A track sprocket is driven by gears inside a rotating hub. This cover keeps their oil in and centres the sprocket. Datum: the hub flange's outer face, z outward, in mm.
- Hub barrel: 143.9 diameter, to z 36, with an O-ring at z 16.
- Ring gears: 142 diameter, z 36 to 100. Rotating pins and a sun shaft reach z 100.9 near the axis.
- A bronze disc, 82 × 2, faces them at z 101.5 and limits their end play.
- Sprocket: bore 158, 20 thick, z 8 to 28, tightened toward the hub by twelve M10 screws on a 180 circle, at −20°, 0°, 20° and 60°, repeated every 120°.
- The track's outer edge is at z 118; stay inside it.
- Loads through the sprocket joint: 1,070 N·m and 13.4 kN radially.
- Mud outside, oil inside. 200 a year.

A cup with a flange meets all of this in one piece, with no joint other than the O-ring. At 200 a year a sand casting in ductile iron suits the shape. It is cast over a core with its mouth down, then turned inside and outside.

The flange is 208 mm across and 8 mm thick, which puts the sprocket at its place. Torque passes by friction through the clamped faces: 12 × 27 kN × 0.12 × 90 mm = 3.5 kN·m against 1,070 N·m. The same clamping holds the radial pull.

A pilot of 157.9 mm centres the sprocket. The bore of 144 mm slides over the hub's barrel and leaves 1 mm round the ring gears.

Walls are 5 mm and the end is 7 mm thick. A recess in the floor seats the bronze disc at z 101.5, 0.6 mm from the pins. The closed end lies at z 109, 9 mm inside the track's edge.

The part in build123d (millimetres):

```python
"""Drum. The red cover of the gears, clamped between hub and sprocket, which it centres.

z points outward; the brief's datum, the hub flange's outer face, lies at z = 84 here.
"""

import math
from build123d import *

CLEAR = {3: 3.4, 4: 4.5, 5: 5.5, 6: 6.6, 8: 9, 10: 11, 16: 17}  # clearance holes
TRACK_Y = 583  # middle of each track
DRIVE_Y = 481
PILOT_PLAY = 0.12
DRUM_Z = 84
DRUM_END = 193
FLANGE_D = 208
BARREL_D = 144
DRUM_D, DRUM_PILOT, DRUM_FLOOR_Z, THRUST_DISC, THRUST_DISC_Z = 154, 158, 186, (82, 2), 185.5
SPROCKET_T = 20
SPROCKET_Z = TRACK_Y - DRIVE_Y - SPROCKET_T / 2
BOLT_R, BOLT_ANGLES = 90, [k + a for k in (0, 120, 240) for a in (-20, 0, 20, 60)]


def polar(r, angle):
    return r * math.cos(math.radians(angle)), r * math.sin(math.radians(angle))


def outline(corners, plane=Plane.XY):
    """A face through (x, y) corners. A third number rounds the corner, or chamfers it if negative."""
    with BuildSketch(plane) as face:
        Polygon(*[c[:2] for c in corners], align=None)
        for size in sorted({c[2] for c in corners if len(c) > 2}):
            spots = [face.vertices().sort_by_distance((*c[:2], 0))[0] for c in corners if c[2:] == (size,)]
            if size > 0:
                fillet(spots, size)
            else:
                chamfer(spots, -size)
    return face.sketch


def turned(profile):
    """The half section of a turned piece, from (radius, z) corners."""
    return outline(profile, Plane.XZ)


RECESS = (THRUST_DISC[0] / 2 + 0.25, THRUST_DISC_Z + THRUST_DISC[1])
DRUM_PROFILE = [(BARREL_D / 2, DRUM_Z, -1.2), (FLANGE_D / 2, DRUM_Z, -0.5), (FLANGE_D / 2, SPROCKET_Z, -0.5), ((DRUM_PILOT - PILOT_PLAY) / 2, SPROCKET_Z),
                ((DRUM_PILOT - PILOT_PLAY) / 2, SPROCKET_Z + SPROCKET_T + 2, -1), (DRUM_D / 2, SPROCKET_Z + SPROCKET_T + 2), (DRUM_D / 2, DRUM_END, 1.5), (0, DRUM_END),
                (0, RECESS[1]), RECESS, (RECESS[0], DRUM_FLOOR_Z), (BARREL_D / 2, DRUM_FLOOR_Z, 3)]

with BuildPart() as drum:
    revolve(turned(DRUM_PROFILE), Axis.Z)
    with Locations(*[(*polar(BOLT_R, a), SPROCKET_Z) for a in BOLT_ANGLES]):
        Hole(CLEAR[10] / 2)

result = drum.part
```
